- The fixed inner length of a drone's arm, from the hub to a folding joint. Positions are radii from the hub's centre.
- Hub end: two clamps, bored 40.1 mm and 6 mm wide, centred at 104 and 152. An M3 screw comes down through the inner clamp at 104 and has to stop the arm turning or sliding.
- A rubber seal grips a 40 mm outside diameter at 173.
- Outer end: a socket bored 40.1 mm, from 341 to a shoulder at 400. It has six 3.3 mm cross holes, at 352 and 383, on both sides and on top.
- A bundle of motor leads, 9.8 mm thick, runs inside.
- Load: a rotor at 900 lifts 150 N for seconds.
- The inner end may reach in to 90.
- Chemical mist, rain. 1,800 a year.

The clamps and the socket call for a 40 mm round outside and the leads for a hollow inside: stock tube, sawn to 302 mm. It runs from radius 98, just inside the inner clamp, to the socket's shoulder.

Bending is greatest at the outer face of the outer clamp: 150 N × 745 mm = 112 N·m. A 1 mm wall gives 1,165 mm³, so 96 MPa. Aluminium 6061-T6 yields near 275 MPa, which leaves room for gusts and fatigue at little mass.

A 3.1 mm hole on top, 6 mm from the inner end, takes the key screw's tip. It lies at the inner clamp, where the bending has nearly run out. Six 3.3 mm holes match the socket's for rivets. The inner end has a 0.4 mm outside chamfer, because it is pushed through the seal and both clamps. Anodising guards it from spray.

The model, in build123d:

```python
"""Arm stub. x runs outward along its axis from the inner end, which lies at radius 98; z is up."""

from build123d import *

TUBE_LEAD = 0.4
CLAMP_RS = (104, 152)
KEY_HOLE_D = 3.1  # takes the end of an M3 screw that clocks and stops a tube
TUBE_D = 40
STUB_R = 98
STUB_WALL = 1
BUTT_R = 418
STUB_SEAT = 18
KNUCKLE_ROWS, KNUCKLE_ANGLES = (-66, -35), (0, 90, 180)
RIVETS = [(x, a) for x in KNUCKLE_ROWS for a in KNUCKLE_ANGLES]
RIVET_HOLE_D = 3.3
Z = Vector(0, 0, 1)
UP = (Align.CENTER, Align.CENTER, Align.MIN)
CUT = Mode.SUBTRACT


def rod(at, along, d, length, mode=Mode.ADD, end_d=None):
    with Locations(Plane(at, z_dir=along)):
        if end_d:
            Cone(d / 2, end_d / 2, length, align=UP, mode=mode)
        else:
            Cylinder(d / 2, length, align=UP, mode=mode)


def plain(at, along, d, depth):
    return {"at": Vector(at), "along": Vector(along), "d": d, "depth": depth}


def drill(holes):
    for h in holes:
        rod(h["at"], h["along"], h["d"], h["depth"], CUT)
        if "tap" in h:
            rod(h["at"], h["along"], h["tap"], h["tap_depth"], CUT)


def spot(place, x=0, y=0, z=0):
    return (place * Pos(x, y, z)).position


def way(place, direction):
    return spot(place, *direction) - place.position


STUB_L = BUTT_R - STUB_SEAT - STUB_R


def round_tube(x, angle, d):
    return Pos(x, 0, 0) * Rot(angle - 90, 0, 0) * Pos(0, 0, d / 2)


STUB_HOLES = [plain((CLAMP_RS[0] - STUB_R, 0, TUBE_D / 2), -Z, KEY_HOLE_D, 3),
              *(plain(p.position, way(p, -Z), RIVET_HOLE_D, 3)
                for p in (round_tube(BUTT_R - STUB_R + x, a, TUBE_D) for x, a in RIVETS))]
d = TUBE_D
wall = STUB_WALL
length = STUB_L
holes = STUB_HOLES
leading = 0

with BuildPart() as tube:
    with BuildSketch(Plane.YZ):
        Circle(d / 2)
        Circle(d / 2 - wall, mode=CUT)
    extrude(amount=length)
    if leading is not None:
        rim = tube.edges().filter_by_position(Axis.X, leading - 1, leading + 1)
        chamfer(rim.sort_by(SortBy.RADIUS)[-1], TUBE_LEAD)
    drill(holes)

result = tube.part
```
